Chips from a router sled's cutter travel forward through a basin, and a vacuum takes them at the front. This piece closes the basin's front and receives the vacuum's nozzle.

Datum: cutter axis, front is −y, heights from the sliding face.

- Deck at 11 mm. The basin's edge is an arc of R77 about (0, −80).
- A flat cover, 3 mm thick, ends at y = −84.
- A motor well, 60 mm across, stands at (0, −98). The motor's lead leaves it toward +x, over this piece.
- M3 nuts lie trapped in the deck at (±67, −132) and (±82, −95).
- Nozzle: 35 mm in diameter, pushed in from the front by hand.
- Arms sweep above: nothing may stand higher than 35 mm out to 127 mm from the axis, or 45 mm beyond. Ahead of y = −120, the strip within 28 mm of x = 0 is free of moving parts.
- Nothing may pass the sled's rim, 191 mm from the axis. The rim stands 19 mm high, and the port must clear it.
- Yearly need: 3,000.

The hood is a thin shell with a curved roof and a round port, so it is moulded. ABS is tough enough for knocks from a vacuum hose. Walls are 2 mm, but the port's thins from 2.5 mm at the tunnel to 1.8 mm at its mouth. The tunnel's inside is set 0.9 mm further forward than its outside. This puts the inside of its sloping top 1 mm lower and makes that 2 mm thick too; otherwise it would be only 1.3 mm.

The roof is part of a cone about the cutter axis. It rises at 20 degrees and is 33 mm high at 128 mm radius, which keeps it at least 1 mm below what the sweeping arms allow. Beside the motor well it is only 19 mm high, though the arms allow 35 mm there: the motor's lead must pass over it. Its outer edge is rounded by 6 mm.

The port needs more height than that. A tunnel therefore rises along x = 0, in the strip that no arm reaches, to a port centred 40 mm up that ends at y = −190. The socket wedges the nozzle without a clip: it narrows from 35.4 mm at its mouth to 34.7 mm where it opens into the tunnel, so a 35 mm nozzle wedges about 20 mm in. With a bore 0.4 mm wider, the socket would still measure 35.1 mm at the tunnel, and the nozzle would slide through loose.

The round wall stands just outside the basin's edge, with 2 degrees of draft. A recess fits closely round the motor well. Four ears, 3 mm thick, take the bolts, so the hood comes off easily. One slide forms the port inside and out.

The model, in build123d:

```python
"""Dust hood. Roofs the front of the basin from the dust cover's edge on, round the stepper's well."""

import math
from build123d import *

DRAFT = 1.0
FINE_DRAFT = 0.6
BOLT_HOLE = 3.4
BOSS_D = 9.5
LEAD_IN = 0.4
SLED_R = 191
DECK_Z = 11
BASIN_R = 77
BASIN_Y = -80
WELL_D = 60
DUST_T = 3
DUST_FRONT = -84
HOOD_WALL, HOOD_EDGE, HOOD_DRAFT, HOOD_BOLTS = 2, 6, 2, [(67, -132), (82, -95)]  # the hood is fitted for a vacuum, and comes off with these bolts
ROOF_AT, ROOF_SLOPE = (128, 33), 20  # radius and height: a cone about the router, under the lowest arm and its belt
PORT_D, PORT_Z, PORT_END = 35, 40, -190  # the socket takes a 35 vacuum nozzle
PORT_GRIP = 0.4  # the bore is this much narrower, since it opens into the tunnel before its taper ends
TUNNEL = [(-122, 13, 20), (-148, 22, PORT_Z), (-165, 22, PORT_Z)]  # y, radius and height of its centre; it rises from the roof to the port
POST_R = 98


def polar(r, angle, about=(0, 0)):
    return about[0] + r * math.cos(math.radians(angle)), about[1] + r * math.sin(math.radians(angle))


def lean(height, draft=DRAFT):
    """How far a drafted wall moves in over its height."""
    return abs(height) * math.tan(math.radians(draft))


def across_x(spots):
    return [(side * x, y) for x, y in spots for side in (1, -1)]


def across_y(spots):
    return [(x, side * y) for x, y in spots for side in (1, -1)]


SCREWS_AT = across_y([(0, POST_R)])
ON_FLOOR = (Align.CENTER, Align.CENTER, Align.MIN)


def places(spots, z=0):
    """Locations for spots (x, y) or (x, y, angle)."""
    return [Pos(spot[0], spot[1], z) * Rot(0, 0, spot[2] if len(spot) > 2 else 0) for spot in spots]


def prisms(sketch, z0, z1, draft=DRAFT):
    """The sketch's faces as drafted solids."""
    solids = []
    for face in sketch.faces():
        solid = Solid.extrude(face.moved(Pos(0, 0, z0)), (0, 0, z1 - z0))
        if draft:
            sides = [f for f in solid.faces() if abs(f.normal_at().Z) < 0.5]
            solid = solid.draft(sides, Plane((0, 0, z0), z_dir=(0, 0, z1 - z0)), draft)
        solids.append(solid)
    return solids


def pad(sketch, z0, z1, draft=DRAFT, spots=((0, 0),), mode=Mode.ADD):
    solids = prisms(sketch, z0, z1, draft)
    with Locations(*places(spots)):
        add(solids, mode=mode)


def pocket(sketch, z0, z1, draft=DRAFT, spots=((0, 0),)):
    pad(sketch, z0, z1, draft, spots, Mode.SUBTRACT)


def disc(d):
    with BuildSketch() as sketch:
        Circle(d / 2)
    return sketch.sketch


def oblong(x0, x1, y0, y1, radius=0):
    with BuildSketch() as sketch:
        with Locations(((x0 + x1) / 2, (y0 + y1) / 2)):
            Rectangle(x1 - x0, y1 - y0)
        if radius:
            fillet(sketch.vertices(), radius)
    return sketch.sketch


def outline(corners, radius=0):
    turn = sum(x0 * y1 - x1 * y0 for (x0, y0), (x1, y1) in zip(corners, [*corners[1:], corners[0]]))
    with BuildSketch() as sketch:
        Polygon(*(corners if turn > 0 else corners[::-1]), align=None)
        if radius:
            fillet(sketch.vertices(), radius)
    return sketch.sketch


def bar(start, end, width):
    with BuildSketch() as sketch:
        SlotCenterPoint((Vector(start) + Vector(end)) / 2, end, width)
    return sketch.sketch


def turned(profile, mode=Mode.ADD, spots=((0, 0),)):
    """A profile of (radius, z) revolved about z."""
    solid = Solid.revolve(Plane.XZ * outline(profile).face(), 360, Axis.Z)
    with Locations(*places(spots)):
        add(solid, mode=mode)


def holes(spots, d, z0, z1):
    with Locations(*places(spots, min(z0, z1))):
        Cylinder(d / 2, abs(z1 - z0), align=ON_FLOOR, mode=Mode.SUBTRACT)


HOOD_BACK = DUST_FRONT - 0.2


def hood_wall(inset):
    """The round wall that stands on the basin's edge, as a solid."""
    return prisms(Pos(0, BASIN_Y) * disc(2 * (BASIN_R + HOOD_WALL - inset)), DECK_Z, 2 * PORT_Z, HOOD_DRAFT)[0]


def arch(y, r, z):
    """A section across the hood's tunnel: a half round on drafted legs."""
    foot = r + lean(z, HOOD_DRAFT)
    with BuildSketch(Plane.XZ.offset(-y)) as sketch:
        with BuildLine():
            ThreePointArc((r, z), (0, z + r), (-r, z))
            Polyline((-r, z), (-foot, 0), (foot, 0), (r, z))
        make_face()
    return sketch.sketch


def hood_body(inset):
    """The hood's outside, or what lies so far inside it: a sloping roof, and a tunnel that rises from it to the port."""
    roof = [(r, ROOF_AT[1] + (r - ROOF_AT[0]) * math.tan(math.radians(ROOF_SLOPE)) - inset / math.cos(math.radians(ROOF_SLOPE))) for r in (SLED_R, BASIN_R)]
    with BuildPart() as tunnel:
        loft([arch(y - 0.45 * inset, r - inset, z) for y, r, z in TUNNEL], ruled=True)  # the inside lies further forward, which keeps the slope's wall full
        add(hood_wall(inset), mode=Mode.INTERSECT)
    with BuildPart() as body:
        turned([(BASIN_R, DECK_Z), (SLED_R, DECK_Z), *roof])
        add(hood_wall(inset), mode=Mode.INTERSECT)
        split(bisect_by=Plane.XZ.offset(-BASIN_Y), keep=Keep.TOP)
        fillet(body.edges().group_by(lambda edge: round(edge.center().Z, 1))[-1], HOOD_EDGE - inset)
        add(tunnel.part)
        pad(oblong(-SLED_R, SLED_R, -SLED_R, HOOD_BACK - inset), DECK_Z, 2 * PORT_Z, DRAFT, mode=Mode.INTERSECT)
        pocket(disc(WELL_D + 2 * (inset + lean(2 * PORT_Z))), 2 * PORT_Z, DECK_Z, DRAFT, SCREWS_AT[1:])
    return body.part


ears = across_x(HOOD_BOLTS)
port = Plane((0, PORT_END, PORT_Z), z_dir=(0, 1, 0))
length = BASIN_Y - BASIN_R + 2 * HOOD_WALL - PORT_END + 2
with BuildPart() as hood:
    add(hood_body(0))
    for x, y in ears:
        pad(bar((x, y), polar(BASIN_R - 4, math.degrees(math.atan2(y - BASIN_Y, x)), (0, BASIN_Y)), BOSS_D - 0.5), DECK_Z, DECK_Z + DUST_T)
    with Locations(port):
        Cone(PORT_D / 2 + HOOD_WALL, PORT_D / 2 + HOOD_WALL + lean(length, FINE_DRAFT), length, align=ON_FLOOR)
        Cone((PORT_D - PORT_GRIP) / 2 + lean(length, FINE_DRAFT), (PORT_D - PORT_GRIP) / 2, length, align=ON_FLOOR, mode=Mode.SUBTRACT)
    chamfer(hood.edges().group_by(Axis.Y)[0].sort_by(SortBy.LENGTH)[0], LEAD_IN)
    add(hood_body(HOOD_WALL), mode=Mode.SUBTRACT)
    holes(ears, BOLT_HOLE, DECK_Z, DECK_Z + DUST_T)

result = hood.part
```
